The low stone base under the boarded long side of a 1:87 model barn.

- Datum: outer face, mid-length, ground. X along, Y up, depth inward.
- It carries a boarded wall 2 mm thick from Y = 5 mm upward, faces flush.
- End walls meet it on 45 degree slants from (X ±63, depth 2) to (±64.5, 0.5). Their outer faces are at X ±65, and this piece closes the corner.
- The floor behind has its underside at Y = 0 and is 1.6 mm thick, its edge 2.05 mm deep. It has a notch 4.1 mm wide and 2.05 mm deep at X = 0, and a rough spot up to 0.5 mm proud at X = 20.
- It must locate on the floor in height and along X.
- A hand may push the boarded wall inward with 20 N right at the joint.
- It has to read as stone, unpainted. Indoors; 10,000 a year.

A strip only 5 mm high has little face for cement, so its back carries the joints. A lip 0.9 mm thick and 118 mm long stands 1.5 mm up behind the boarded wall and stops it moving inward. If all 20 N bore on the lip's tip over 30 mm of length, its root would see 20 x 1.5 / (30 x 0.9² / 6) = 7.4 MPa. HIPS yields near 26 MPa.

Two ledges rest on the floor and a 4 mm lug fits its notch. At X = 20 a relief 5 mm wide and 0.5 mm deep clears the floor's rough spot and leaves 1.5 mm of wall.

The piece is injection moulded in grey HIPS, lying flat. Two courses of stones stand 0.25 mm proud with sloping edges. The ends are mitred, with 0.5 mm tips that run out to the corner. The gate is on the foot.

The part in CadQuery (millimetres):

```python
"""Plinth."""

import cadquery as cq
from math import sin

length = 130
plinth = 5
wall, floor_thick = 2, 1.6
land = 0.5  # blunt tip of each mitre; it runs on to the corner and covers the end wall's edge
lip, lap = 0.9, 1.5  # the lip behind each level seam, and its reach to either side of it
draft = 1
rib_width = 0.9
rib_height = 1.5
lug = 4
gate_seat, gate_relief = 5, 0.5  # width and depth of the relief for the rough spot that the gate leaves on the floor's edge
gate_at = 20  # the relief's place along X
stone_height, stone_edge, mortar = 0.25, 0.28, 0.1
stone_shape = [(1, 0), (0.99, 0.55), (0.9, 0.9), (0.55, 1), (0, 1), (-0.55, 1), (-0.9, 0.9), (-0.99, 0.55)]
stone_shape += [(-u, -v) for u, v in stone_shape]
bed_wave, joint_lean = 0.18, 0.2
beds = [0.1, 2.1, 4.9, 8, 10.9, 13.2, 15.4, 18.1, 20.7, 23, 26.2]
plinth_stone = 5.4


def spaced(count, step):
    return [(i - (count - 1) / 2) * step for i in range(count)]


def sunk(size, places, top, depth, angle=draft):
    """Rectangular blocks that hang from a level and narrow downward: ribs and flanges."""
    return (
        cq.Workplane("XY", origin=(0, 0, top))
        .pushPoints(places)
        .rect(*size)
        .extrude(-depth, taper=angle)
    )


def panel(span, top):
    """A plain wall with mitred ends, whose tips run on to the corner."""
    end = [(span / 2 - wall, -wall), (span / 2 - land, -land), (span / 2, -land), (span / 2, 0)]
    return (
        cq.Workplane("XZ")
        .polyline(end + [(-x, z) for x, z in reversed(end)])
        .close()
        .extrude(-top)
    )


def footing(span, top):
    """The lower panel of a wall. The upper one stands on its top edge, against the lip; the floor lies under two ledges and round a lug."""
    # the relief clears the gate mark on the floor's edge
    relief = (
        cq.Workplane("XY", origin=(gate_at, 0, -wall))
        .rect(gate_seat, 2 * floor_thick)
        .extrude(gate_relief, taper=draft)
    )
    return (
        panel(span, top)
        .union(sunk((span - 6 * wall, 2 * lap), [(0, top)], -wall, lip))  # lip
        .union(sunk((span / 3, rib_width), [(x, floor_thick + rib_width / 2) for x in (-span / 4, span / 4)], -wall, rib_height))  # ledges
        .union(sunk((lug, rib_width), [(0, floor_thick / 2)], -wall, rib_height))  # lug
        .cut(relief)
    )


def rubble(levels, rows, span):
    """Courses of rounded stones, with wavy beds and leaning joints."""
    def bed(k, x):
        return levels[k] + (0 < k < len(rows)) * bed_wave * (sin(0.9 * x + 2 * k) + sin(0.3 * x + k) / 2)

    def outline(k, start, end, inset, z):
        points = []
        for u, v in stone_shape:
            first, last = [x + v * joint_lean * sin(7 * x + k) for x in (start, end)]
            x = (first + last) / 2 + u * ((last - first) / 2 - inset)
            low, high = bed(k, x), bed(k + 1, x)
            points.append(cq.Vector(x, (low + high) / 2 + v * ((high - low) / 2 - inset), z))
        spline = cq.Edge.makeSpline(points, periodic=True, parameters=list(range(len(points) + 1)))
        return cq.Wire.assembleEdges([spline])

    edge = span / 2 - land - joint_lean
    stones = []
    for k, row in enumerate(rows):
        joints = [-edge, *row, edge]
        for start, end in zip(joints, joints[1:]):
            stones.append(cq.Solid.makeLoft([
                outline(k, start, end, mortar / 2, 0),
                outline(k, start, end, stone_edge, stone_height),
            ]))
    return cq.Workplane("XY").newObject(stones)


count = int(length / plinth_stone) - 1
rows = [[x + sin(x) / 2 for x in spaced(count - k, plinth_stone)] for k in (0, 1)]

result = footing(length, plinth).union(rubble([beds[0], plinth / 2, plinth - mortar], rows, length))
```
